- Carries one side of a welding positioner's tilting cradle on a stub axle 35 mm thick. The same part serves both sides: 240 a year.
- Datum: the inner face of the cradle's cheek, a steel plate 12 mm thick. The cheek has a 55 mm bore and, on an 80 mm circle, six M10 threads and two 10 mm pin holes.
- On the driven side, a gear sector lies 30 mm inboard of the datum. It has a 50 mm bore and the same pattern of bolts and pins. Its torque of 600 N m, and 1000 N m at peak, must reach the cheek.
- The axle runs in a bearing whose middle is 99 mm outboard of the cheek's outer face, and carries up to 4 kN there.
- The axle is pushed in from outside after the cradle is in place, and must be secured from outside.

Everything here sits on one axis, so the part is turned, in C45, then drilled and blackened.

A flange 104 mm across and 30 mm thick fills the space between sector and cheek. An 8 mm pilot centres the sector in its 50 mm bore, and a 55 mm neck centres the part in the cheek. Six 11 mm holes pass the M10 screws.

Two 10 mm holes take spring pins through all three pieces. At the peak of 1000 N m each pin carries 1000 / 0.08 = 12.5 kN, and a heavy-duty one bears 35 kN in single shear, so the torque doesn't rely on friction under the screws.

The neck reaches 26 mm beyond the cheek, where an M8 set screw in its 10 mm wall secures the axle. The axle sits 68 mm deep, about two diameters, against a ledge where the bore narrows to 30 mm. At the cheek's outer face, 4 kN at 99 mm stresses the neck to about 29 MPa.

CAD program (FreeCAD, mm):

```python
"""Trunnion. z runs outboard from the flange's face on the sector's side; the datum, the cheek's inner face, is at z = 30."""

import math
import FreeCAD as App
import Part
from FreeCAD import Vector

X = Vector(1, 0, 0)
Z = Vector(0, 0, 1)
CLEAR = {3: 3.4, 4: 4.5, 5: 5.5, 6: 6.6, 8: 9, 10: 11, 12: 13.5}  # ISO 273 medium
LEAD_IN = 0.5  # chamfer on turned ends, shoulders and seats
SLIP = 0.04  # comes off a shaft or pilot in a machined bore


def polar(r, angle):
    return r * math.cos(math.radians(angle)), r * math.sin(math.radians(angle))


def ring(circle, count, z, first=0):
    return [Vector(*polar(circle / 2, first + 360 * k / count), z) for k in range(count)]


UCF_BORE = 35
TRUNNION_T = 30
TRUNNION_L = 68
TRUNNION_D = 55
TRUNNION_PILOT = 50
TRUNNION_CIRCLE = 80
PIN_D = 10
# (diameter, z0, z1) of each step
TRUNNION_OUTSIDE = [(TRUNNION_PILOT - SLIP, -8, 0), (104, 0, TRUNNION_T), (TRUNNION_D - SLIP, TRUNNION_T, TRUNNION_L)]
TRUNNION_INSIDE = [(30, -8, 0), (UCF_BORE, 0, TRUNNION_L)]
# (diameter, depth, points, along)
TRUNNION_HOLES = [
    (CLEAR[10], TRUNNION_T, ring(TRUNNION_CIRCLE, 6, 0), Z),
    (PIN_D, TRUNNION_T, ring(TRUNNION_CIRCLE, 2, 0, 90), Z),
    (8, (TRUNNION_D - UCF_BORE) / 2 + 1, [Vector(TRUNNION_D / 2, 0, TRUNNION_L - 12)], -X),  # M8 tap
]


def spin(corners):
    points = [Vector(r, 0, z) for r, z in corners]
    half = Part.Face(Part.makePolygon(points + points[:1]))
    return half.revolve(Vector(0, 0, 0), Z, 360)


def contour(steps, way):
    """(radius, z) along the steps of a turned piece, with a lead-in at each exposed corner; way is 1 outside and -1 inside."""
    points = []
    for k, (d, z0, z1) in enumerate(steps):
        proud = [not 0 <= n < len(steps) or (d - steps[n][0]) * way > 4 * LEAD_IN for n in (k - 1, k + 1)]
        points += [(d / 2 - way * LEAD_IN, z0), (d / 2, z0 + LEAD_IN)] if proud[0] else [(d / 2, z0)]
        points += [(d / 2, z1 - LEAD_IN), (d / 2 - way * LEAD_IN, z1)] if proud[1] else [(d / 2, z1)]
    return points


def turn(outside, inside):
    return spin(contour(outside, 1) + contour(inside, -1)[::-1])


def drill(shape, holes):
    for d, depth, points, along in holes:
        for p in points:
            shape = shape.cut(Part.makeCylinder(d / 2, depth + 0.5, p - along * 0.5, along))
    return shape


trunnion = turn(TRUNNION_OUTSIDE, TRUNNION_INSIDE)
trunnion = drill(trunnion, TRUNNION_HOLES)

result = trunnion
Part.show(result)
```
